A drone's battery is a cartridge that slides in from the tail. Design its right half; 100,000 a year.

In mm: x from the joint plane, y from the cartridge's front face, z from its underside.
- Bay: 38.2 wide for the first 13 mm of y, then 38.8 as far as y = 72, where its side walls end, and 22.5 high. It ends at a wall at y = 79, with a mouth 39.8 wide. Beyond that a hand grips the cartridge.
- Contents: two cells 34 x 50 x 8.5, stacked, y = 13 to 63, which may swell; a board 1 thick at y = 8; a contact block 16 wide and 8 high, y = 0 to 8, centred at z = 14; its first 1.1 mm is a nose 13 x 5.6 that fills an opening in the front face.
- Charging socket, 9.9 x 5.75 x 7 deep, reached from the side behind the cells.
- A sprung tooth in the bay's roof, 5 wide across the joint, dips 1.2 into the cartridge at about y = 70. It holds against a 20 N pull.
- The left half has a tongue 0.6 high, lying 0.5 to 1.0 inside the outer surface.

Half of the bay's width sets the body at 19 mm from the joint. With 1 mm ABS walls the inside is 20 mm high. The cells take 17, which leaves 1.5 mm above and below for soft pads and swelling.

The front corner is chamfered, 1.5 across by 2.5 along, to find the bay. A 0.5 mm collar narrows the gap in the mouth to 0.4 mm a side. Behind the wall the case grows to 29 mm high, with a pad 2.5 mm proud for the fingers.

The latch notch is deeper than the wall, so a rib backs it. The rib stands aft of the cells, where it can't press on them. The charging socket sits in a 7 mm deep pocket with a slot for its pins, and two short ribs hold the board.

A rebate 0.6 deep takes the left half's tongue all round. The halves are welded there, so no screws take room from the cells.

The part in FreeCAD (millimetres):

```python
"""Battery case right. It lies on -x of the joint plane; the cartridge's front face is at y = -13, and the underside of its body at z = 96."""

import math
import FreeCAD as App
import Part
from FreeCAD import Vector

WALL = 1.0
TAIL_WALL = 66
BATTERY_FRONT, BATTERY_WIDTH, BATTERY_BOTTOM, BATTERY_TOP = -13, 38, 96, 118
NOSE_CHAMFER = (1.5, 2.5)  # in plan, across and along: it finds the bay
BATTERY_MIDDLE = (BATTERY_BOTTOM + BATTERY_TOP) / 2
GRIP = [(TAIL_WALL + 0.4, 94), (87, 94), (97, 123), (TAIL_WALL + 0.4, 123)]
FINGER_PAD, FINGER_PAD_RISE = [(69, 97), (83.5, 97), (91, 120), (74, 120)], 2.5
COLLAR_FROM, COLLAR_RISE, CHARGE_AT = 60, 0.5, 56
CONNECTOR = (16, 8, 8)
CONNECTOR_Z = 110
PROTECTION_AT, PROTECTION_THICK = BATTERY_FRONT + CONNECTOR[1], 1
BAY_PLAY = 0.4
DETENT_AT = 57.5
DETENT_DEEP = 1.2
DETENT_PRELOAD = 0.1
DETENT = [(DETENT_AT + y, BATTERY_TOP + z) for y, z in ((-2.1, BAY_PLAY), (-1, -DETENT_DEEP), (0, -DETENT_DEEP), (2.4, BAY_PLAY))]  # 55 degrees against the pull: about 20 N

ACROSS = Vector(1, 0, 0)


def inset(corners, amount):
    """Moves the sides of a counter-clockwise (y, z) polygon inwards; its corners stay sharp."""
    points = [Vector(0, y, z) for y, z in corners]
    moved = []
    for before, corner, after in zip(points[-1:] + points[:-1], points, points[1:] + points[:1]):
        n1 = ACROSS.cross((corner - before).normalize())
        n2 = ACROSS.cross((after - corner).normalize())
        p = corner + (n1 + n2) * (amount / (1 + n1.dot(n2)))
        moved.append((p.y, p.z))
    return moved


def wire_at(x, corners, radii):
    """The polygon as a wire at x, with rounded corners; the radius of a hollow corner is negative, that of a sharp one 0."""
    points = [Vector(x, y, z) for y, z in corners]
    runs = []
    for before, corner, after, radius in zip(points[-1:] + points[:-1], points, points[1:] + points[:1], radii):
        if not radius:
            runs.append([corner])
            continue
        arriving = (corner - before).normalize()
        leaving = (after - corner).normalize()
        setback = abs(radius) * math.tan(arriving.getAngle(leaving) / 2)
        start = corner - arriving * setback
        centre = start + ACROSS.cross(arriving) * radius
        middle = centre + (corner - centre).normalize() * abs(radius)
        runs.append([start, middle, corner + leaving * setback])
    edges = []
    for run, following in zip(runs, runs[1:] + runs[:1]):
        if len(run) == 3:
            edges.append(Part.Arc(*run).toShape())
        edges.append(Part.LineSegment(run[-1], following[0]).toShape())
    return Part.Wire(edges)


def pad(sketch, start, end, draft):
    """Extrudes an outline from one x to another; it narrows on the way by the draft."""
    corners, radii = sketch
    wire = wire_at(start, corners, radii)
    if not draft:
        return Part.Face(wire).extrude(Vector(end - start, 0, 0))
    narrowing = abs(end - start) * math.tan(math.radians(draft))
    narrowed = wire_at(end, inset(corners, narrowing), [r - narrowing if r else 0 for r in radii])
    return Part.makeLoft([wire, narrowed], True, True)


def oblong(y0, y1, z0, z1, radius=0.0):
    return [(y0, z0), (y1, z0), (y1, z1), (y0, z1)], [radius] * 4


def centred(width, length, radius=0.0, at=(0, 0)):
    return oblong(at[0] - width / 2, at[0] + width / 2, at[1] - length / 2, at[1] + length / 2, radius)


def battery_outline(wall=0.0, hollow=0.0):
    corners = [(BATTERY_FRONT, BATTERY_BOTTOM), (GRIP[0][0], BATTERY_BOTTOM), *GRIP, (GRIP[0][0], BATTERY_TOP), (BATTERY_FRONT, BATTERY_TOP)]
    return inset(corners, wall), [2 - wall, -hollow, 0, 4 - wall, 4 - wall, 0, -hollow, 2 - wall]


def finger_pad(wall=0.0):
    return inset(FINGER_PAD, wall), [3 - wall] * 4


def battery_body(wall=0.0):
    """The +x half of the cartridge's body, with its chamfered nose; with a wall, the room inside."""
    half, (across, along) = BATTERY_WIDTH / 2, NOSE_CHAMFER
    body = pad(battery_outline(wall, 0.001), 0, half - wall, 0.6)  # the hollow corners widen from next to nothing into cones
    slope = Vector(across, along, 0).normalize()
    outwards = Vector(along, -across, 0).normalize()
    p = Vector(half - across, BATTERY_FRONT, BATTERY_BOTTOM - 10) - outwards * wall
    a, b = p - slope * 20, p + slope * 20
    nose = Part.Face(Part.makePolygon([a, b, b + outwards * 20, a + outwards * 20, a]))
    return body.cut(nose.extrude(Vector(0, 0, 50)))


def battery_half():
    """The +x half of the case, with the rebate for the other half's tongue and the pocket of the charging socket."""
    half, step = BATTERY_WIDTH / 2, 0.6
    case = battery_body()
    case = case.fuse(pad(finger_pad(), half, half + FINGER_PAD_RISE, 15))
    case = case.fuse(pad(oblong(COLLAR_FROM, GRIP[0][0], BATTERY_BOTTOM + 0.3, BATTERY_TOP - 0.3), half, half + COLLAR_RISE, 0)).removeSplitter()
    case = case.cut(battery_body(WALL))
    case = case.cut(pad(finger_pad(0.8), half - WALL, half + FINGER_PAD_RISE - WALL, 15))

    length, width, high = socket_size(3, 2.5)
    case = case.cut(pad(battery_outline(WALL / 2), 0, step, 0))
    case = case.fuse(pad(centred(width + 2.3, length + 2.3, 1.1, (CHARGE_AT, BATTERY_MIDDLE)), half - 0.5, half - high - WALL, 0.6)).removeSplitter()
    case = case.cut(pad(centred(width + 0.3, length + 0.3, at=(CHARGE_AT, BATTERY_MIDDLE)), half, half - high, 0.6))
    case = case.cut(pad(centred(2.4, length - 2.4, at=(CHARGE_AT, BATTERY_MIDDLE)), half - high, half - high - 2, 0))

    for y in (PROTECTION_AT - 0.65, PROTECTION_AT + PROTECTION_THICK + 0.65):  # groove for the protection board
        case = case.fuse(pad(centred(1.1, 10, at=(y, BATTERY_MIDDLE)), half - 0.5, half - 4, 0))
    case = case.fuse(pad(centred(7, 2, at=(DETENT_AT + 0.3, BATTERY_TOP - 1.4)), half - 0.5, step, 0.6)).removeSplitter()  # backs the detent's notch, clear of the cells
    notch = [(y + aft, z) for (y, z), aft in zip(DETENT, (DETENT_PRELOAD, DETENT_PRELOAD, 0.5, 0.5))]
    case = case.cut(pad((notch, [0] * 4), -1, 3, 0))
    case = case.cut(pad(centred(4, CONNECTOR[2] - 2.2, at=(BATTERY_FRONT, CONNECTOR_Z)), -1, CONNECTOR[0] / 2 - 1.4, 0.6))
    return case.removeSplitter()


def make_battery_case_right():
    return battery_half().mirror(Vector(0, 0, 0), ACROSS)


def socket_size(poles, pitch):
    """Length, width and height of a JST XH (2.5) or PH (2) header."""
    return ((poles - 1) * pitch + 4.9, 5.75, 7) if pitch > 2 else ((poles - 1) * pitch + 3.9, 4.5, 6)


result = make_battery_case_right()
Part.show(result)
```
